- Holds a 4.9 mm steel rod upright on a plate. The same hub, upside down, carries a camera platform at the rod's top. 6,000 a year.
- Datum: the face that meets the plate.
- Both plates have 2.4 holes on a 13.5 circle. At the foot, M2 screws pass down through hub and plate, and nuts can be reached. At the top, M2 screws come down through the plate, and there should be no loose nuts under it.
- The rod has a seat for an M2 locking screw 7.7 from the datum: a dimple at the foot, a groove 0.8 deep at the top.
- The top hub must turn by hand once loosened, yet not slide off.
- Worst load: 20 N sideways, 109 above the foot's datum.

Round, with a bore that must fit a rod, this is a lathe part; brass C360 turns cleanly, takes M2 threads and runs well on steel.

To serve both ends with one piece, the flange has two plain holes and two tapped M2 ones, at right angles. The foot uses the plain pair with nuts, the top the tapped pair.

The flange is 18 across and 2 thick. The boss is 9 across, so 4 mm screw heads on the 13.5 circle clear it by 0.25. It is 11 high in all: the knock's 2.2 N m becomes about 200 N at each end of the 5 mm bore.

The locking screw has 2 mm of wall, five turns. Backing it off a quarter turn moves it 0.1 mm, which frees the hub, while its tip stays in the 0.8 groove and keeps the platform on the rod.

The model, in CadQuery:

```python
"""Mast hub."""

import cadquery as cq

M2_CLEAR = 2.4
ROD_D = 5
HUB_D, HUB_H, FLANGE_D, FLANGE_T, FLANGE_CIRCLE, CLAMP_Z, HUB_CHAMFER = 9, 11, 18, 2, 13.5, 7.7, 0.3
HUB_PLAIN, HUB_TAPPED = 45, 135  # the flange's two pairs of holes, from the clamp screw

hub = (
    cq.Workplane("XY")
    .circle(FLANGE_D / 2)
    .extrude(FLANGE_T)
    .union(cq.Workplane("XY").circle(HUB_D / 2).extrude(HUB_H))
    .faces(">Z")
    .workplane(origin=(0, 0, 0))
    .hole(ROD_D)
)
hub = hub.faces(">Z").edges().chamfer(HUB_CHAMFER)
hub = hub.faces("<Z").edges(cq.selectors.RadiusNthSelector(0)).chamfer(HUB_CHAMFER)
hub = (
    hub.faces(">Z")
    .workplane(origin=(0, 0, 0))
    .polarArray(FLANGE_CIRCLE / 2, HUB_PLAIN, 360, 2)
    .hole(M2_CLEAR)
    .faces(">Z")
    .workplane(origin=(0, 0, 0))
    .polarArray(FLANGE_CIRCLE / 2, HUB_TAPPED, 360, 2)
    .hole(2)  # M2
)
hub = hub.cut(cq.Workplane("YZ", origin=(0, 0, CLAMP_Z)).circle(1).extrude(HUB_D))  # M2

result = hub
```
